Roll control surface for the left wing of a 24.5 kg unmanned aircraft. Lengths are from its inner end, along the hinge line.

- Wing opening 589 mm long, with 1.5 mm wanted free at each end.
- Wing section behind the hinge: 66 mm long and 21 mm thick at the inner end, 47 mm and 15.5 mm at the outer end.
- Turns 20° each way on a 2 mm steel wire, held by the wing at both ends and by a lug at 293 mm, 3 mm thick and 9 mm high.
- Push rod at 233 mm, 20 mm below the hinge, joined by an M2 screw and a nut 4 mm across flats. It pushes with 20 N, 55 N at the peak.
- A bronze bush, 4 mm across and 4 mm long, runs on the wire at the rod.
- The wire must draw out for repairs.
- Outdoors, -20 to 45 °C. 100 a year.

A light surface here means a hollow one, with its horn and hinge bores in line. Printing in PA12 gives all of that in one piece, so nothing but the bush has to be aligned and bonded.

The skin is 1 mm thick and the last part of the trailing edge is solid. Inside, webs of 1.2 mm divide the long cells. The webs are thicker where force enters: 6 mm at the horn and 10 mm round the middle lug, with 3 mm walls at the ends. The nose is round about the wire, so its gap to the wing stays even through the 20° of travel.

The horn is 3 mm thick, with a hexagonal pocket that holds the nut while the screw is turned. The bush slips in from the front, in line with the horn, and takes the rod's 55 N on bronze instead of nylon. It must be bonded in its slot, with its bore kept clean: the slot is open to the front, and that is where the bush is driven when the rod pushes. The lug's notch is 4 mm wide, 0.5 mm clear on each side.

Each cell has a slot of 24 × 5 mm in the nose, and a 4 mm bore links them, to clear out the powder.

The part in FreeCAD (millimetres):

```python
"""Left aileron.

x runs outboard along the wing from the aircraft's middle, so the aileron's inner end is at x = 852; y runs aft and z up.
"""

import FreeCAD as App
import Part
from FreeCAD import Vector
from math import asin, atan, cos, degrees, pi, radians, sin, sqrt, tan

GLUE = 0.1
PLY = 3


class WING_FOIL:
    length = 1470
    sweep = 144
    root = 375
    tip = 184
    thick = 0.14
    camber = 8
    edge = 1.2
    hinge = 0.75


CAMBER_PEAK = 0.45
SKIN = 0.9
AILERON = (852, 1438)
FLAP_WALL = 1
WIRE_D = 2
HINGE_RIB_X, LUG_H = 1145, 9
SERVO_FRAME = (80, 66)
SERVO = (30, 35, 10)
SERVO_MID = (20, -9.5)
SERVO_BAY_X = 14
ROD_L = 52
HORN_L = 20
HORN_T = 3
BALL_W = 5
BUSH_D, BUSH_L, POWDER_SLOT = 4, 4, (24, 5)  # a bush at each horn takes the rod's force; each cell of a surface is emptied through its nose


def pos(x=0, y=0, z=0):
    return App.Placement(Vector(x, y, z), App.Rotation())


def rot(axis, angle):
    return App.Placement(Vector(0, 0, 0), App.Rotation(axis, angle))


X, Y, Z = Vector(1, 0, 0), Vector(0, 1, 0), Vector(0, 0, 1)
ALONG_X = rot(Y, 90)


def at(frame, x=0, y=0, z=0):
    """A point of a frame."""
    return frame.multVec(Vector(x, y, z))


def steps(a, b, count):
    return [a + (b - a) * k / count for k in range(count + 1)]


def slab(frame, x, y, z):
    """A block of a frame, by its three ranges."""
    box = Part.makeBox(x[1] - x[0], y[1] - y[0], z[1] - z[0], Vector(x[0], y[0], z[0]))
    return box.transformed(frame.toMatrix())


def about(size):
    return -size / 2, size / 2


def rod(frame, d, start, end):
    """A cylinder along a frame's z."""
    return Part.makeCylinder(d / 2, end - start, Vector(0, 0, start)).transformed(frame.toMatrix())


def planform(foil, x):
    """Leading edge and chord at a station."""
    return foil.sweep * x / foil.length, foil.root + (foil.tip - foil.root) * x / foil.length


def ordinate(foil, chord, s, side):
    """NACA four-digit section with a blunt trailing edge: height at the share s of the chord; side 0 is the mean line."""
    half = 5 * foil.thick * chord * (0.2969 * sqrt(s) - 0.126 * s - 0.3516 * s ** 2 + 0.2843 * s ** 3 - 0.1036 * s ** 4) + foil.edge * s
    reach = CAMBER_PEAK if s < CAMBER_PEAK else 1 - CAMBER_PEAK
    return foil.camber * (1 - ((s - CAMBER_PEAK) / reach) ** 2) + side * half


def surface(foil, x, y, side):
    lead, chord = planform(foil, x)
    return ordinate(foil, chord, min(max((y - lead) / chord, 0), 1), side)


def chord_line(foil, share, x):
    """A frame on the mean line at a share of the chord, with its x along the span."""
    lead, chord = planform(foil, x)
    swept = atan((foil.sweep + share * (foil.tip - foil.root)) / foil.length)
    return pos(x, lead + share * chord, ordinate(foil, chord, share, 0)) * rot(Z, degrees(swept))


def hinge(foil, x):
    return chord_line(foil, foil.hinge, x)


def height_in(foil, frame, x, y, side):
    """Height of the skin over a point of a level frame."""
    p = at(frame, x, y)
    return surface(foil, p.x, p.y, side) - p.z


def underside(foil, frame, size, lift):
    """A flat seat that lies just inside the lower skin: its height over the frame, and its tilt about x."""
    (x0, x1), (y0, y1) = about(size[0]), about(size[1])
    tilt = (height_in(foil, frame, 0, y1, -1) - height_in(foil, frame, 0, y0, -1)) / size[1]
    return lift + max(height_in(foil, frame, x, y, -1) - tilt * y for x in (x0, x1) for y in steps(y0, y1, 4)), degrees(atan(tilt))


def linkage(foil, horn_x, lift):
    """Frames of the hinge, the horn and the push rod. Arm and horn are a parallelogram."""
    pivot = hinge(foil, horn_x)
    seat, tilt = underside(foil, pivot * pos(SERVO_BAY_X, SERVO_MID[1] - ROD_L), SERVO_FRAME, lift)
    rise = degrees(asin(-(seat - SERVO_MID[1] * tan(radians(tilt)) + SERVO[2] / 2) / ROD_L))
    servo = pivot * rot(X, rise) * pos(0, -ROD_L) * rot(X, tilt - rise)
    push_rod = servo * pos(-(HORN_T + BALL_W) / 2, 0, -HORN_L) * rot(X, rise - tilt)
    return pivot, pivot * rot(X, tilt), push_rod


AILERON_LINK = linkage(WING_FOIL, HINGE_RIB_X - PLY / 2 - GLUE - SERVO_FRAME[0] / 2 - SERVO_BAY_X, SKIN + GLUE)


def spline(points):
    curve = Part.BSplineCurve()
    curve.interpolate(points)
    return curve.toShape()


def flap_section(foil, x, wall=0):
    """A control surface's section square to its hinge, with a nose that is round about the pin."""
    frame = hinge(foil, x)
    chord = (1 - foil.hinge) * planform(foil, x)[1]
    for _ in range(3):
        tip = at(frame, 0, chord)
        chord += sum(planform(foil, tip.x)) - tip.y
    end = chord * (0.84 if wall else 1)
    upper, lower = ([at(frame, 0, y, height_in(foil, frame, 0, y, side) - side * wall) for y in steps(0, end, 3)] for side in (1, -1))
    nose = Part.Arc(lower[0], at(frame, 0, wall - height_in(foil, frame, 0, 0, 1)), upper[0]).toShape()
    return Part.Wire([nose, spline(upper), Part.LineSegment(upper[-1], lower[-1]).toShape(), spline(lower[::-1])])


def flap(foil, span, link, webs):
    """A hollow control surface with webs that turn on the hinge wire, and a horn; webs are (station, thickness)."""
    def cut(a, b, wall=0):
        return Part.makeLoft([flap_section(foil, x, wall) for x in steps(a, b, 2)], True)

    pivot, horn_frame, push_rod = link
    webs = sorted([(span[0], 6), *webs, (pivot.Base.x, HORN_T + 3), (span[1], 6)])
    axis, length = hinge(foil, span[0]), (hinge(foil, span[1]).Base - hinge(foil, span[0]).Base).Length
    piece = cut(*span)
    piece = piece.cut([cut(a + s / 2, b - t / 2, FLAP_WALL) for (a, s), (b, t) in zip(webs, webs[1:])])

    outline = [(0.5, -2), (-3.4, 0.8 - HORN_L), (2.6, -2.3 - HORN_L), (22, -3), (0.5, -2)]
    horn = Part.Face(Part.makePolygon([Vector(-HORN_T / 2, y, z) for y, z in outline])).extrude(Vector(HORN_T, 0, 0))
    horn = horn.transformed(horn_frame.toMatrix())
    eye = push_rod * pos((BALL_W + HORN_T) / 2, ROD_L) * ALONG_X
    horn = horn.fuse(rod(eye, 8, -HORN_T / 2, HORN_T / 2 + 1.6)).removeSplitter()
    horn = horn.cut(rod(eye, 2.2, -5, 5))
    corner = 2.1 / cos(pi / 6)
    hexagon = [Vector(corner * cos(k * pi / 3), corner * sin(k * pi / 3), HORN_T / 2) for k in range(6)]
    nut = Part.Face(Part.makePolygon(hexagon + hexagon[:1])).extrude(Vector(0, 0, 2))
    horn = horn.cut(nut.transformed(eye.toMatrix()))  # holds the link's nut
    piece = piece.fuse(horn)

    piece = piece.cut([rod(axis * ALONG_X, WIRE_D + 0.3, -1, length + 1), rod(axis * pos(0, 6.5) * ALONG_X, 4, -1, length + 1)])  # wire, powder
    piece = piece.cut([slab(hinge(foil, (a + b) / 2), about(POWDER_SLOT[0]), (-20, 0), about(POWDER_SLOT[1])) for (a, _), (b, _) in zip(webs, webs[1:])])

    r, reach = (BUSH_D + GLUE) / 2, BUSH_L / 2 + GLUE
    sides = Part.makePolygon([Vector(-reach, y, z) for y, z in ((0, r), (-20, r), (-20, -r), (0, -r))])
    inner_end = Part.Arc(Vector(-reach, 0, -r), Vector(-reach, r, 0), Vector(-reach, 0, r)).toShape()
    bush_slot = Part.Face(Part.Wire([sides, inner_end])).extrude(Vector(2 * reach, 0, 0))
    return piece.cut(bush_slot.transformed(pivot.toMatrix()))


aileron = flap(WING_FOIL, AILERON, AILERON_LINK, [(970, 1.2), (HINGE_RIB_X, PLY + 7), (1290, 1.2)])
aileron = aileron.cut(slab(hinge(WING_FOIL, HINGE_RIB_X), about(PLY + 1), (-20, LUG_H / 2 + 1), (-7.2, 7.2)))  # round the middle lug

result = aileron
Part.show(result)
```
